Behind a passenger seat, the shoulder straps need something firm to pull on and the seat's back something to rest against. This crosspiece does both. Its datum is its own middle. Four 20 mm square aluminium legs are welded to its underside, at 275 mm to either side; in each pair, one leg stands 15 mm before and one 15 mm behind the centreline. Two strap brackets lie on top, 38 mm either side of the middle, each 58 mm wide and 35 mm long, with a hole for one M8 bolt. At 3 g the passenger loads it with 2.2 kN, either aft through the seat's back or forward and up through the straps, which rise from their brackets at about 50° to pass over that back. Inside a cabin, dry. We build three a year.

The seat's back pushes nearly level, so the section should be deep in that direction. A 60 × 30 mm box tube laid flat does this. Each strap pulls 1.1 kN at 237 mm from the nearest legs, which gives 261 N m and, if the pull were level, about 52 MPa with a 2 mm wall. At 50° upward it bends the tube with 168 N m forward and 200 N m up. That makes 33 and 68 MPa, together about 100 MPa. Clear of the welds 6061-T6 yields at about 240 MPa, so the tube holds.

The 60 mm width also suits the legs. A pair covers about 50 mm, so there are 5 mm before and behind for weld beads. The material is 6061-T6, which welds to the legs.

The length is 580 mm, 5 mm beyond the legs' outer faces at each end. Two 9 mm holes go down through both walls at 38 mm from the middle, so each M8 bolt holds on to the whole section. The tube is hollow and has no sleeve there: an M8 at its full 25 N m pulls with about 15 kN and would dent the 2 mm walls. Use self-locking nuts, drawn only snug. The holes lie on the neutral axis for fore-and-aft bending and cost little strength there; against upward bending they cost 14%, which the 68 MPa includes. Sawing and drilling are all it needs.

The model, in build123d:

```python
"""Back bar. The seat's back bears on it, and the shoulder straps are anchored to it."""

import math
from build123d import *

TUBE_WALL, LIGHT_WALL, TUBE_CORNER = 3.5, 2, 3.8
BEARER_W = 60
BEARER_H = 30
BACK_BAR_L = 580
STRAP_X = 38
CLEAR = {3: 3.4, 4: 4.5, 5: 5.5, 6: 6.6, 8: 9, 10: 11}


def tan(degrees):
    return math.tan(math.radians(degrees))


def outline(points, radius=0, plane=Plane.XY):
    with BuildSketch(plane) as shape:
        with BuildLine():
            Polyline(*points, close=True)
        make_face()
        if radius:
            fillet(shape.vertices(), radius)
    return shape.sketch


def through(d, length, rotation=(0, 0, 0)):
    Cylinder(d / 2, length, rotation=rotation, mode=Mode.SUBTRACT)


def box_tube(length, w, h, wall=TUBE_WALL, start=0, end=0):
    """Box section along x, about its middle; the mitres lengthen its +y side."""
    a, b = w * tan(start), w * tan(end)
    with BuildPart() as tube:
        with BuildSketch(Plane.YZ):
            RectangleRounded(w, h, TUBE_CORNER)
            RectangleRounded(w - 2 * wall, h - 2 * wall, TUBE_CORNER - wall, mode=Mode.SUBTRACT)
        extrude(amount=length / 2 + w, both=True)
        cuts = outline([(-length / 2 + a, -w), (length / 2 - b, -w), (length / 2 + b, w), (-length / 2 - a, w)])
        extrude(cuts, h, both=True, mode=Mode.INTERSECT)
    return tube.part


with BuildPart() as bar:
    add(box_tube(BACK_BAR_L, BEARER_W, BEARER_H, LIGHT_WALL))
    with GridLocations(2 * STRAP_X, 1, 2, 1):
        through(CLEAR[8], BEARER_H)

result = bar.part
```
